Cooks pour oil and spices through a neck in a food cutter's lid while the knife runs. Between pourings the neck must be closed against splashes.

The neck stands upright. Its outside is 43 mm at the flat top, and a steel tube inside it, flush with that top, has a 36 mm bore and goes 20 mm down. Take the top as datum.

The closure is lifted off and put back one-handed, with greasy fingers, many times in a batch. It must not rattle out while the machine shakes, nor stick if the food is warm and steaming. It gets dropped on tiles and goes through hot washing with the lid. There is no pressure beyond splashing. One per machine, so 2,000 a year.

It only has to keep splashes in, so weight and a loose fit are enough: no thread, no seal, nothing to clean out.

A 35.5 mm spigot goes 15 mm into the tube. The quarter millimetre all round lets steam out and keeps it from sticking, while the length stops it from tipping out as the machine shakes. A 1 mm chamfer helps it find the hole.

The head is 43 mm across, flush with the neck, and rests on its top. It is 20 mm high, so that greasy fingers have something to hold, with a 4 mm radius round the upper edge.

Solid white acetal makes it about 60 g, heavy enough to stay down. It survives tiles and hot water, and shows dirt. At 2,000 a year it is turned from bar in two chuckings, without a mould to pay for.

CAD program (CadQuery, mm):

```python
"""Feed plug."""

import cadquery as cq

NECK_D = 43
PLUG_H, PLUG_SPIGOT = 20, 15
LINER_T = 1
FEED_D = 38

spigot = FEED_D - 2 * LINER_T - 0.5
result = (
    cq.Workplane("XY")
    .circle(NECK_D / 2)
    .extrude(PLUG_H)
    .faces(">Z")
    .edges()
    .fillet(4)
    .union(
        cq.Workplane("XY")
        .circle(spigot / 2)
        .extrude(-PLUG_SPIGOT)
        .faces("<Z")
        .edges()
        .chamfer(1)
    )
)
```
